Please design the side piece that holds a drone's small camera; one stands on each side of it. It stands upright between two plates, each 2.5 mm thick, that posts hold 28.0 mm apart. Each plate has a round-ended slot, 2.2 × 8.4 mm, for locating it. Take the slot's centre as x = 0, with x running into the body, and mid-height as y = 0.

The camera has two M2 screws in each side, 8 mm apart, one behind the other. It turns about the front one and must tilt 25 degrees up and down. A driver up to 5 mm across has to reach the front screw from the side, past a 6 mm post whose axis is at x = −3. The piece must not rattle in flight, and a video aerial close by must not be screened. We build 1,000 drones a year, so 2,000 pieces.

The 2.2 mm slots suit a 2 mm sheet, and the aerial asks for one that radio passes through: phenolic laminate, routed flat.

A tab 6.8 mm long at top and bottom ends flush with the outer face of each plate, 33 mm from tip to tip. In a round-ended slot its square corners have about 0.3 mm of play lengthways with a 2.0 mm sheet, which does no harm once the plates grip the piece. A 7 mm tab would have only 0.1 mm: above a sheet of 2.05 mm its corners would foul the slot's round ends and it would not enter, and laminate sold as 2 mm can be thicker than that. At 6.8 mm the corners clear the slot up to a sheet of 2 × √(1.1² − 0.3²) = 2.12 mm. Measure the sheet before routing, and use none over 2.1 mm. To stop rattle, the shoulders stand 28.1 mm apart, 0.1 more than the posts, so the plates pinch them. A router leaves a radius beside each tab that would hold the shoulder off the plate, so a relief of 1.2 mm radius is cut there.

The pivot hole is at x = 3. That is 6 mm from the post's axis, which leaves 0.5 mm between the post and the driver. The second screw runs in an arc slot of 8 mm radius, which allows 30 degrees each way. The cheek ends at x = 16, leaving 3.9 mm behind the slot.

The part in FreeCAD (millimetres):

```python
"""Camera cheek. Lies flat, midway between its tabs: +x into the body, y upright; a tab ends flush in each centre plate."""

import math

import FreeCAD as App
import Part
from FreeCAD import Vector

PLATE_T = 2.5  # the plates above and below the cheek
THIN_T = 2  # the cheek's own sheet
PLATE_GAP = 28
INSIDE_R = 1.2  # least inside corner of a routed plate
M2_HOLE = 2.2  # ISO 273 fine for M2
TAB_L = 6.8  # its square corners enter the round-ended slot with a sheet of up to 2.1
TAB_LEAD_IN = 0.4
CHEEK_PINCH = 0.1  # the shoulders stand this much higher than the standoffs, so the plates grip them
CHEEK_BACK, CHEEK_R = 16, 3  # from the middle of the tab
PIVOT_BACK = 3  # from the middle of the tab; a driver of 5 passes the post with 0.5 to spare
TILT_SLOT_R, TILT_RANGE = 8, 60  # the camera's second screw; a body 19 high that reaches 11 behind the pivot clears both plates


def polar(centre, radius, angle):
    """The point at radius and angle (degrees) from centre."""
    a = math.radians(angle)
    return centre + Vector(radius * math.cos(a), radius * math.sin(a), 0)


def arc(start, middle, end):
    """An arc edge through three points."""
    return Part.Arc(start, middle, end).toShape()


shoulder, tip = (PLATE_GAP + CHEEK_PINCH) / 2, PLATE_GAP / 2 + PLATE_T
lead_in = [Vector(TAB_L / 2, tip - TAB_LEAD_IN, 0), Vector(TAB_L / 2 - TAB_LEAD_IN, tip, 0)]
corner = Vector(CHEEK_BACK - CHEEK_R, shoulder - CHEEK_R, 0)
back, top = polar(corner, CHEEK_R, 0), polar(corner, CHEEK_R, 90)
relief = Vector(TAB_L / 2 + INSIDE_R, shoulder, 0)  # reliefs let the shoulders seat
relief_start, relief_end = polar(relief, INSIDE_R, 0), polar(relief, INSIDE_R, 180)
outline = Part.Wire([
    arc(back, polar(corner, CHEEK_R, 45), top),
    Part.makeLine(top, relief_start),
    arc(relief_start, polar(relief, INSIDE_R, -90), relief_end),
    *Part.makePolygon([
        relief_end,
        *lead_in,
        *[Vector(-p.x, p.y, 0) for p in reversed(lead_in)],
        Vector(-TAB_L / 2, 0, 0),
        Vector(CHEEK_BACK, 0, 0),
        back,
    ]).Edges,
])
half = Part.Face(outline).extrude(Vector(0, 0, THIN_T))
cheek = half.fuse(half.mirror(Vector(0, 0, 0), Vector(0, 1, 0))).removeSplitter()

pivot = Vector(PIVOT_BACK, 0, 0)
swing = TILT_RANGE / 2
inner, outer = TILT_SLOT_R - M2_HOLE / 2, TILT_SLOT_R + M2_HOLE / 2
upper_end = polar(polar(pivot, TILT_SLOT_R, swing), M2_HOLE / 2, swing + 90)
lower_end = polar(polar(pivot, TILT_SLOT_R, -swing), M2_HOLE / 2, -swing - 90)
slot = Part.Wire([
    arc(polar(pivot, outer, -swing), polar(pivot, outer, 0), polar(pivot, outer, swing)),
    arc(polar(pivot, outer, swing), upper_end, polar(pivot, inner, swing)),
    arc(polar(pivot, inner, swing), polar(pivot, inner, 0), polar(pivot, inner, -swing)),
    arc(polar(pivot, inner, -swing), lower_end, polar(pivot, outer, -swing)),
])
cheek = cheek.cut(Part.Face(slot).extrude(Vector(0, 0, THIN_T)))
cheek = cheek.cut(Part.makeCylinder(M2_HOLE / 2, THIN_T, pivot))

result = cheek
Part.show(result)
```
